This plate closes the head of a pneumatic gripper and carries the stop for its opening stroke. Datum: centre of the underside, z up, x from jaw to jaw.
- Housing top: 74.4 mm over convex ends of radius 60, 40.4 mm deep, with an open guide 14.5 mm wide along x.
- Four ISO 4762 M4x10 screws at x ±27.6, y ±15.1; nothing may stand proud.
- Two jaw posts, 14.44 mm wide, pass through from x ±25 to ±37.3. They lean up to 1 degree inwards and swing 90 degrees outwards.
- A driver rises on the centre line to z -1, where it is 13 mm wide and widens downwards. It must stop there, adjustably, against an M8x8 set screw, with up to 643 N.
- The cover must find its place across the guide by itself.
- 1,500 a year.

The cover takes the housing's outline, so the two faces run flush. It is milled from 6061-T6 flat bar and anodised.

It is 7 mm thick. That sinks the 4 mm screw heads in 4.1 mm counterbores with 2.9 mm left under them, and gives the M8 stop screw 7 mm of thread. The 8 mm screw then ends flush on top and stands 1 mm out below, where the driver meets it. The 643 N comes to 160 N on each cover screw.

Two notches, 14.8 mm wide, start 19.5 mm from the centre and run out through the ends. The posts pass with 0.18 mm a side and can swing fully outwards. Because the notches are cut from the ends, their inner corners stay square.

A rib 14.4 mm wide and 1.5 mm high sits in the 14.5 mm guide and locates the cover. It is left out over the middle 20 mm, where the driver comes up.

The model, in CadQuery:

```python
"""Cover."""

from math import sqrt

import cadquery as cq

EDGE = 0.3  # broken edges and lead-ins
MOUTH = 0.15  # chamfer at tapped holes
HEAD_W = 74.4
HEAD_D = 40.4
HEAD_END_R = 60
CORNER_R = 0.5
PIVOT_X = 27.6
COVER_T = 7
NOTCH_X, NOTCH_W = 19.5, 14.8
COVER_SCREW_X = PIVOT_X
COVER_SCREW_Y = 15.1
COVER_HOLE_D, COVER_SINK_D, COVER_SINK_DEPTH = 4.5, 7.6, 4.1
PILOT_W, PILOT_H, PILOT_GAP = 14.4, 1.5, 20  # rib that locates the cover between the guide walls, with a gap for the driver
STOP_D = 8


def head_outline():
    """Flat broad faces and convex ends, shared by the head and the cover."""
    x, y = HEAD_W / 2 - HEAD_END_R + sqrt(HEAD_END_R**2 - HEAD_D**2 / 4), HEAD_D / 2
    return (
        cq.Workplane("XY")
        .moveTo(-x, -y)
        .lineTo(x, -y)
        .threePointArc((HEAD_W / 2, 0), (x, y))
        .lineTo(-x, y)
        .threePointArc((-HEAD_W / 2, 0), (-x, -y))
        .close()
    )


cover = head_outline().extrude(COVER_T).edges("|Z").fillet(CORNER_R)
cover = cover.faces("<Z or >Z").edges().chamfer(EDGE)

pilot_x = (NOTCH_X + PILOT_GAP / 2) / 2
pilot = (
    cq.Workplane("XY")
    .pushPoints([(-pilot_x, 0), (pilot_x, 0)])
    .rect(NOTCH_X - PILOT_GAP / 2, PILOT_W)
    .extrude(-PILOT_H)
    .faces("<Z")
    .edges("|X")
    .chamfer(EDGE)
)
notches = (
    cq.Workplane("XY")
    .pushPoints([(-HEAD_W / 2, 0), (HEAD_W / 2, 0)])
    .rect(HEAD_W - 2 * NOTCH_X, NOTCH_W)
    .extrude(COVER_T)
)
cover = cover.union(pilot).cut(notches)

cover = (
    cover.faces(">Z")
    .workplane(origin=(0, 0, COVER_T))
    .rarray(2 * COVER_SCREW_X, 2 * COVER_SCREW_Y, 2, 2)
    .cboreHole(COVER_HOLE_D, COVER_SINK_D, COVER_SINK_DEPTH)
    .faces(">Z")
    .workplane(origin=(0, 0, COVER_T))
    .hole(STOP_D)
)
cover = cover.faces(">Z").edges("%CIRCLE").filter(lambda e: e.IsClosed()).chamfer(MOUTH)

result = cover
```
